This is the outboard length of a quadcopter's folding arm, between the fold and the motor pod. Distances run from its inboard end.

- A pinched socket of 35.1 mm bore grips the first 50 mm.
- Inside it, a bonded spigot reaches 48 mm. It will be turned to this tube's bore with 0.2 mm of clearance, and must keep a 30 mm way for leads.
- A 4 mm rivet passes through the top at 40 mm.
- The pod's clamp, 35 mm in bore, covers 196 to 240 mm. A 3 mm pin enters from below at 213 mm.
- The rotor's axis is at 293 mm and lifts with up to 137 N.
- Low mass matters, as the tube swings with the arm.
- 600 a year, used in rain.

The worst bending is at the socket's mouth: 137 N x 243 mm = 33 N m.

I use 35 mm drawn 7075 tube with a 1 mm wall. Its section modulus is 883 mm³, so the stress is 38 MPa, low for this alloy. A 1.5 mm wall would add 34 g. It would also leave the spigot only 0.9 mm thick around its 30 mm way, against 1.4 mm here. Carbon tube would be lighter, but at 72 g a piece there is little to gain.

The tube is sawn to 240 mm, the full span from socket to pod clamp. Two holes are drilled in a jig, 4.1 mm on top for the rivet and 3.1 mm underneath for the pin. Each goes through one wall only. The jig matters because these two holes set the motor upright relative to the fold. The drilled tube is then anodised, inside and out, because bare 7075 pits in rain.

The part in CadQuery (millimetres):

```python
"""Outer tube."""

import cadquery as cq

ARM_R = 600
FOLD_R = 299
TUBE_D = 35
OUTER_WALL = 1
OUTER_TUBE_L = 240
DOWEL_D = 3
OUTER_RIVET_X = 48
RIVET_D = 4
POD_TUBE_END = -53
POD_DOWEL_X = -80

OUTER_TUBE_START = ARM_R + POD_TUBE_END - OUTER_TUBE_L

rivet_hole = (
    cq.Workplane("XY", origin=(FOLD_R + OUTER_RIVET_X - OUTER_TUBE_START, 0, TUBE_D / 2))
    .circle((RIVET_D + 0.1) / 2)
    .extrude(-4)
)
dowel_hole = (
    cq.Workplane("XY", origin=(ARM_R + POD_DOWEL_X - OUTER_TUBE_START, 0, -TUBE_D / 2))
    .circle((DOWEL_D + 0.1) / 2)
    .extrude(4)
)

result = (
    cq.Workplane("YZ")
    .circle(TUBE_D / 2)
    .circle(TUBE_D / 2 - OUTER_WALL)
    .extrude(OUTER_TUBE_L)
    .cut(rivet_hole)
    .cut(dowel_hole)
)
```
